The rotor of a thruster's 900 W motor sits on this shaft and drives a sun gear at 9,600 rpm with 0.9 N m, inside a dry housing. Counting from the rear face of the front bearing, with the gear ahead of it, two ball bearings of 8 mm bore and 5 mm width lie at −5 to 0 and 48 to 53 mm; the rotor, 36 mm long with a 9.565 mm bore, is bonded on from 6 to 42 mm; the gear's 6 mm bore, with a flat 2.5 mm from its centre, spans −24 to −11 mm. The bearings must be fitted before the rotor assembly goes into the housing, and no pressing force may pass through their balls. Six thrusters a vehicle make 120 shafts a year.

At 9,600 rpm the two bearings and the rotor must run true to each other. Ground stainless 316 bar of 9.525 mm fits the rotor's bore with 0.04 mm for adhesive, so the long middle needs no turning and is the reference for both ends.

The bearing seats are turned to 8.004 mm, a light press for the inner rings, against the shoulders that the bar leaves at 0 and 48 mm. Each ring is pushed on by itself, and the whole armature then slides into its housing. Ahead of the front seat the shaft is relieved to 7.6 mm, so that bearing is pressed only over its last few millimetres.

The front end is 5.96 mm in diameter with a 10 mm long flat, 2.5 mm from the axis, which slips into the gear. Counting only the 5 mm core inside the flat, the torque gives 16 × 900 / (π × 5³) = 37 MPa, which 316 carries easily. The shaft is 74 mm long.

CAD program (FreeCAD, mm):

```python
"""Motor shaft. z runs from the gear toward the rear bearing; the front bearing's rear face is at z = 44."""

import FreeCAD as App
import Part
from FreeCAD import Vector

SHIELD_Z = (36, 92)
SHIELD_T = 8
MOTOR_SHAFT_D = 9.525
SUN_Z = 20
SUN_L = 13
RACE_SEAT = 4.002
RACE_W = 5
SUN_FLAT = 2.5


def half_section(*points):
    """The (radius, z) outline of a turned piece; a third number chamfers that corner."""
    corners = [Vector(p[0], 0, p[1]) for p in points]
    outline = []
    for i, (r, z, *edge) in enumerate(points):
        corner = corners[i]
        if edge:
            for neighbour in (corners[i - 1], corners[(i + 1) % len(corners)]):
                outline.append(corner + (neighbour - corner).normalize() * edge[0])
        else:
            outline.append(corner)
    return Part.Face(Part.makePolygon(outline + [outline[0]]))


def flatten(shaft, reach, z, length):
    """A driving flat on the +x side of a shaft."""
    return shaft.cut(Part.makeBox(5, 10, length, Vector(reach, -5, z))).removeSplitter()


SUN_SEAT = (SUN_Z + 3, SUN_Z + SUN_L)


def motor_shaft():
    """Both bearings, of clearance C3, are pressed on by their inner rings before the armature goes in; ahead of the front seat the shaft is relieved."""
    front, back, relief = SHIELD_Z[0] + SHIELD_T, SHIELD_Z[1], RACE_SEAT - 0.2
    section = half_section((0, SUN_SEAT[0]), (2.98, SUN_SEAT[0], 0.6), (2.98, SUN_SEAT[1]), (relief, SUN_SEAT[1], 0.4), (relief, front - RACE_W - 1), (RACE_SEAT, front - RACE_W), (RACE_SEAT, front),
                           (MOTOR_SHAFT_D / 2, front, 0.2), (MOTOR_SHAFT_D / 2, back, 0.2), (RACE_SEAT, back), (RACE_SEAT, back + RACE_W, 0.4), (0, back + RACE_W))
    return section.revolve(Vector(0, 0, 0), Vector(0, 0, 1), 360)


def make_motor_shaft():
    return flatten(motor_shaft(), SUN_FLAT, SUN_SEAT[0], SUN_SEAT[1] - SUN_SEAT[0])


result = make_motor_shaft()
Part.show(result)
```
